We need two of these a year, to join a toy robot's tail to the arm of each fin at a bend of 45°. Take the point where the two axes cross as the datum: on the tail's side a cross-shaped axle end, 4.98 mm over its tips and tapered to 4.2 mm over its last 1.3 mm, reaches in to 4.4 mm from the datum, has its shoulder at 12.0 mm, and must roll by hand against friction; on the fin's side a 4.7 mm cross axle also reaches in to 4.4 mm, must not turn, and carries the next piece from 12.1 mm on. The floor may press on the fin with up to 11 N, and the roll joint should then give way before anything breaks.

The two ends ask for different holes. The leg toward the tail is 11.9 mm long and has a round bore of 4.85 mm, 7.8 mm deep. The axle end's tips grip in it and can still slide round. The leg toward the fin is 11.3 mm long and has a cross socket, which holds its axle by shape; 6.9 mm of the axle sits in it.

Both legs are tubes of 7.2 mm, which leaves a wall of 1.2 mm round the bore. They meet in a hub 7.4 mm across with a pin hole through it.

Two copies don't pay for a mould with three cores, so the elbow is sintered from PA12. The round holes are drilled and the socket is broached, because the fits are finer than the powder's scatter.

CAD program (OpenSCAD, mm):

```openscad
// Fin elbow. Its long leg has a round bore, in which the axle end on the tail's side grips.

$fn = 96;

M = 8;
THICK = 7.8;  // the hub along its pin hole; bore and socket are this deep
WIDE = 7.4;  // the hub across its pin hole
HOLE = 4.9;
RECESS = 6.2;
RECESS_DEEP = 0.95;
SPRING_BACK = 0.05;  // nylon closes by up to this behind a drill
BORE = HOLE - SPRING_BACK;  // a drilled hole is drawn at this, its low limit; it is gauged +0.1 / 0
LEDGE = 5.5;  // a recess narrows to a flat floor of this size, which leaves the wall that sintered powder needs
ARM = 1.84;
TUBE = 7.2;
LEG = 11.9;  // from the hub's centre: the leg with the bore
SHORT_LEG = 11.3;  // and the one with the socket
GRIP = 0.07;  // a cross hole is this much narrower than the arms of its axle: only friction holds the axle lengthways
SEAM = 0.25;
SEAT = THICK / 2 - RECESS_DEEP;  // from the middle of a hole to the floor of its recess
SLANT = 45;  // of an elbow
eps = 0.01;

// Lays a piece that stands on z along a leg at this angle.
module along(angle) {
    rotate([0, 90, angle]) children();
}

// The section of a cross hole: the sides of its two bars grip the axle, and their flat ends clear its tips.
module cross_gap() {
    square([HOLE - GRIP, ARM - GRIP], center = true);
    square([ARM - GRIP, HOLE - GRIP], center = true);
}

// A round hole with both recesses: the floors that collar and lips bear on, and a lead-in to each.
module pin_hole() {
    top = M / 2 + 0.2;
    rotate_extrude()
        polygon([
            [0, -top], [RECESS / 2, -top], [LEDGE / 2, -SEAT], [BORE / 2, -SEAT],
            [BORE / 2, SEAT], [LEDGE / 2, SEAT], [RECESS / 2, top], [0, top]
        ]);
}

// A cross hole from z = 0 down.
module socket(deep = M) {
    translate([0, 0, -deep])
        linear_extrude(height = deep + eps)
            cross_gap();
}

module tube(long) {
    rotate_extrude()
        polygon([
            [0, 0], [TUBE / 2, 0], [TUBE / 2, long - SEAM], [TUBE / 2 - SEAM, long], [0, long]
        ]);
}

difference() {
    union() {
        cylinder(d = WIDE, h = THICK, center = true);
        along(180 - SLANT) tube(SHORT_LEG);
        along(0) tube(LEG);
    }
    along(180 - SLANT) translate([0, 0, SHORT_LEG]) socket(THICK);
    along(0) translate([0, 0, LEG - THICK]) cylinder(d = BORE, h = M);
    pin_hole();
}
```
